Between a closed control console and the pedestal casing beside it stands one wall, needed 150 times a year. It fits between side walls 416 mm apart, from the deck to a top sheet 838 mm above it, and is welded in.

Seen from the console, y is to the right of the middle and z above the deck:
- Cable socket: body 99 x 35 mm at y 0, z 654; M4 screws 58 mm either side.
- Plate with the electrics, about 25 kg, half of it held here: M5 screws at y 42, z 275 and 517.
- Braking resistor, 0.7 kg, on the casing side: M4 at y -90, z 319.5 and 548.5.
- Two M16 cable glands: y -168 and -72, z 254.
- Earth bars on both faces: M5 at y 120, z 115 and 213. Earth stud M5: y 165, z 244.

A foam strip 12 mm wide runs round the casing side's edge, stuck partly on the side walls' edges. The console is IP54.

The foam strip needs a flat face all round, and the side walls are welded to this sheet's edges. Flanges would serve neither, so the wall stays a plain flat sheet of 2 mm DC01, cut by laser and coated with the welded console.

It is 416 mm wide and 838 mm high, with its two bottom corners snipped by 3 x 4 mm. Its load is small: half of 25 kg is about 120 N, and it hangs on two M5 screws as shear in the plane of the sheet, where thin sheet is strong.

Everything that passes through is kept inside the foam. The outermost opening, a gland hole, ends 176 mm from the middle, while the foam starts at 198 mm. The socket's cutout is 100 x 36 mm with 3 mm corner radii. Gland holes are 16.5 mm, and screw holes are 4.5 mm for M4 and 5.5 mm for M5. The stud's hole is 5 mm for a press fit. Its thread and the console side's face round it are masked from the coating, as the earth lug must sit on bare metal.

The model, in build123d:

```python
"""Console back, seen from the console: x is the brief's y, and y is the height above the floor, 86 more than the brief's z above the deck. The casing side is z = 0."""

import math
from collections import namedtuple
from build123d import *

TUBE = 80
DECK_THICK = 6
DECK_TOP = TUBE + DECK_THICK
SHEET = 2
CABINET_HIGH, CABINET_HALF = 840, 210
CABINET_TOP = DECK_TOP + CABINET_HIGH
STUD = (5, 12)
BACK_EARTH = (165, 330)
EARTH_BAR_AT = (120, 250)
EARTH_BAR_BOLTS = 98
RESISTOR_AT = (-90, 520)
RESISTOR_GLANDS = [(-168, 340), (-72, 340)]
BACKPLATE_SCREWS, BACKPLATE_SCREW_Y = (361, 603), 42
SOCKET_Y, SOCKET_Z, SOCKET_CUTOUT, SOCKET_SCREWS = 0, 740, (100, 36), 116
CLEARANCE = {3: 3.4, 4: 4.5, 5: 5.5, 6: 6.6, 8: 9, 10: 11, 14: 15.5}


def grid(wide, high, x=0, y=0):
    """The corners of a rectangle, anticlockwise; the ends of a line if one side is 0."""
    return list(dict.fromkeys((x + p * wide / 2, y + q * high / 2) for p, q in ((-1, -1), (1, -1), (1, 1), (-1, 1))))


def joined(arcs):
    """A face inside arcs (start, middle, end) that straight lines join."""
    edges = []
    for (a, middle, b), following in zip(arcs, arcs[1:] + arcs[:1]):
        if (a - b).length > 1e-6:
            edges.append(Edge.make_three_point_arc(a, middle, b))
        if (b - following[0]).length > 1e-6:
            edges.append(Edge.make_line(b, following[0]))
    face = Face(Wire(edges))
    return face if face.normal_at().Z > 0 else -face


def rounded_corner(before, corner, after, radius):
    u, v = (before - corner).normalized(), (after - corner).normalized()
    if not radius:
        return corner, corner, corner
    half = math.radians(u.get_angle(v)) / 2
    back = radius / math.tan(half)
    return corner + u * back, corner + (u + v).normalized() * (radius / math.sin(half) - radius), corner + v * back


def outline(corners):
    """A sketch through corners (x, y) or (x, y, radius)."""
    points = [Vector(*c[:2]) for c in corners]
    return joined([rounded_corner(points[k - 1], points[k], points[(k + 1) % len(points)], c[2] if len(c) > 2 else 0) for k, c in enumerate(corners)])


def rectangle(wide, high, radius=0, x=0, y=0):
    return outline([(*c, radius) for c in grid(wide, high, x, y)])


def circle(d, x=0, y=0):
    return Face(Wire.make_circle(d / 2, Plane((x, y, 0))))


def prism(sketch, plane, start, end, mode=Mode.ADD, taper=0):
    """Extrudes a sketch between two heights over a work plane."""
    if end < start:
        return extrude(plane.offset(start) * -sketch, start - end, taper=taper, mode=mode)
    return extrude(plane.offset(start) * sketch, end - start, taper=taper, mode=mode)


Panel = namedtuple("Panel", "sketch cutouts flanges taps", defaults=((), (), ()))
Sheet = namedtuple("Sheet", "thickness panel radius", defaults=(0,))


def holes_of(d, spots):
    return [circle(d, *spot) for spot in spots]


def flange_planes(sheet, plane, flange):
    """The edge's plane, the axis of the bend, and the plane of the flange."""
    a, b = (plane.from_local_coords(p) for p in (flange.a, flange.b))
    edge = Plane(a, x_dir=b - a, z_dir=plane.z_dir)
    high = sheet.thickness + sheet.radius if flange.angle > 0 else -sheet.radius
    beyond = Plane(edge.location * Pos(0, 0, high) * Rot(flange.angle, 0, 0) * Pos(0, 0, -high))
    return edge, Axis(a + plane.z_dir * high, (b - a) * flange.angle), beyond


def fold(sheet, panel, plane):
    face = panel.sketch - [*panel.cutouts, *(circle(m, x, y) for x, y, m in panel.taps)] if panel.cutouts or panel.taps else panel.sketch
    prism(face.face(), plane, 0, sheet.thickness)
    for flange in panel.flanges:
        edge, axis, beyond = flange_planes(sheet, plane, flange)
        long = math.dist(flange.a, flange.b)
        revolve(edge.location * Plane.XZ.location * rectangle(long, sheet.thickness, 0, long / 2, sheet.thickness / 2), axis, abs(flange.angle))
        fold(sheet, flange.panel, beyond)


SETBACK = 2 * SHEET
WALL_LOW, WALL_TOP = DECK_TOP + SETBACK, CABINET_TOP - SHEET


def console_back():
    half = CABINET_HALF - SHEET
    right = [(half - 3, DECK_TOP), (half, WALL_LOW), (half, WALL_TOP)]
    cutouts = [rectangle(*SOCKET_CUTOUT, 3, SOCKET_Y, SOCKET_Z), *holes_of(CLEARANCE[5], [(BACKPLATE_SCREW_Y, z) for z in BACKPLATE_SCREWS]),
               *holes_of(CLEARANCE[4], grid(SOCKET_SCREWS, 0, SOCKET_Y, SOCKET_Z) + tab_spots(RESISTOR, *RESISTOR_AT)), *holes_of(16.5, RESISTOR_GLANDS),
               *holes_of(CLEARANCE[5], grid(0, EARTH_BAR_BOLTS, *EARTH_BAR_AT)), circle(STUD[0], *BACK_EARTH)]
    return Sheet(SHEET, Panel(outline(right + [(-x, y) for x, y in right[::-1]]), cutouts))


Case = namedtuple("Case", "wide high deep")
RESISTOR = Case(60, 215, 30)


def tab_spots(box, x=0, z=0):
    return grid(0, box.high + 14, x, z)


sheet = console_back()

with BuildPart() as piece:
    fold(sheet, sheet.panel, Plane.XY)

result = piece.part
```
